- Leads a paint hose and an air hose, both 4 mm, and a 2 mm earth lead through the middle of a robot's wrist, and keeps them from a spinning shaft and its grease.
- Datum: the wrist's bending axis, forwards positive.
- The shaft round it has a 10 mm bore and turns at up to 5,000 rpm. A soft-lipped seal, chosen to suit, will run on the tube.
- At the back it is held in a plastic guide, in a socket from −3 to 3.
- At the front it carries a fork from 62 to 68, which keeps a rotary union still. Take its drag as 0.5 Nm.
- Water-thinned paint may leak inside.
- 60 a year.

Two 4 mm hoses side by side need just over 8 mm, and the shaft leaves less than 10. Only a very thin wall fits between. Precision tube of 9 × 0.3 has 8.4 inside and stays 0.5 mm clear of the shaft all round.

It is 304 stainless, because paint and water can reach its inside. The drawn surface is smooth enough for a soft lip, which rubs at π × 0.009 × 5,000 / 60 = 2.4 m/s.

The union's drag twists the wall with 500 / (2π × 4.35² × 0.3) = 14 MPa, so thin is strong enough. The tube is sawn to 71 mm, which fills both sockets, 6 mm deep each. Its ends are deburred by hand, since the hoses slide in over them.

CAD program (CadQuery, mm):

```python
"""Hose tube. z = 0 is its front end, 68 before the wrist's bending axis; it runs back to z = -71."""

import cadquery as cq

GUIDE_X = 3
GUIDE_SOCKET = 6
TUBE_END_X = 68
HOSE_TUBE = (9, 0.3, TUBE_END_X - GUIDE_X + GUIDE_SOCKET)  # diameter, wall, length


def make_hose_tube():
    d, wall, length = HOSE_TUBE
    return cq.Workplane("XY").circle(d / 2).circle(d / 2 - wall).extrude(-length)


result = make_hose_tube()
```
